A delivery bicycle's handlebar sits on this upright, which slides into the fork column and must be fixed at any angle without marking the column. Heights are along the steering axis from the head tube's lower end. The column's 22.3 mm bore is open at 419 mm and ends at 327 mm. Above it, a cast lug with a 22.3 mm socket from 464 to 482 mm is brazed on to hold the bar. An M8 bolt runs down the middle and draws up a cone, which is 21 mm across at the stem's foot, stands out 3 mm below it and tapers by 6.7 degrees a side; a 2.4 mm fin on the cone needs a guide. A 300 N push on one grip bends the stem by 80 Nm at the column's mouth and twists it by 26 Nm. Yearly need: 2,000.

The stem is S355 tube, 22.2 mm outside with a 2 mm wall, which slides in the 22.3 mm bore. At the column's mouth 80 Nm on 589 mm³ gives 136 MPa, against 355 MPa.

It runs from 335 to 482 mm, so 84 mm sits in the column, and 8 mm of bore remains below. The cone takes up 3 mm of that and can drop 5 mm when it is knocked loose.

The foot is bored to the cone's taper, from 21 to 18.2 mm over 12 mm. A 3 mm slit through both walls, 36 mm long, lets it spread against the column. With friction counted, the taper turns the bolt's pull into about four times as much spreading force. The slit also guides the fin, so the cone can't turn with the bolt. It ends 48 mm below the column's mouth, away from the worst bending.

A permanent line etched across the stem, 25 mm long and 60 mm above its foot, shows how far it may be raised. Without it, a rider could clamp the stem with too little tube in the column, and it could break or pull out. While the column hides that line, the slit and at least 24 mm of whole tube above it stay inside.

The line is 1 mm wide and 0.2 mm deep, so it shows through paint, and etching leaves no burr to catch in the bore. It lies at the back, where the rider sees it and a push down on both grips squeezes the steel. With the stem raised 24 mm, the line is at the column's mouth and the 300 N push bends the tube there by up to 87 Nm. Even a line all round would leave 523 mm³, which gives 166 MPa.

The tube is sawn, bored on the lathe, slit and etched, then brazed to its lug.

The model, in FreeCAD:

```python
"""Stem."""

import FreeCAD as App
import Part
from FreeCAD import Vector

STEM_D = 22.2
STEM_WALL = 2
STEM_FOOT = 335
STEM_TOP = 482
STEM_SLIT_L = 36
TAPER_L = 12
CONE_BIG = 21
CONE_SMALL = STEM_D - 2 * STEM_WALL
STEM_SLIT = 3
MARK_H = 60  # the least depth in the column
MARK_W = 1
MARK_DEPTH = 0.2
MARK_ANGLE = 130  # 25 mm round the tube

Z = Vector(0, 0, 1)

stem = Part.makeCylinder(STEM_D / 2, STEM_TOP - STEM_FOOT, Vector(0, 0, STEM_FOOT))
taper = Part.makeCone(CONE_BIG / 2, CONE_SMALL / 2, TAPER_L, Vector(0, 0, STEM_FOOT))
bore = Part.makeCylinder(
    CONE_SMALL / 2, STEM_TOP - STEM_FOOT - TAPER_L, Vector(0, 0, STEM_FOOT + TAPER_L)
)
stem = stem.cut(taper).cut(bore)

slit = Part.makeBox(30, STEM_SLIT, STEM_SLIT_L, Vector(-15, -STEM_SLIT / 2, STEM_FOOT))

mark_foot = Vector(0, 0, STEM_FOOT + MARK_H)
mark = Part.makeCylinder(STEM_D / 2 + 1, MARK_W, mark_foot, Z, MARK_ANGLE)
mark = mark.cut(Part.makeCylinder(STEM_D / 2 - MARK_DEPTH, MARK_W, mark_foot))
mark.rotate(Vector(0, 0, 0), Z, 180 - MARK_ANGLE / 2)  # to the back, facing the rider

result = stem.cut(slit)  # the cone spreads this end in the column
result = result.cut(mark)  # must stay hidden in the column
Part.show(result)
```
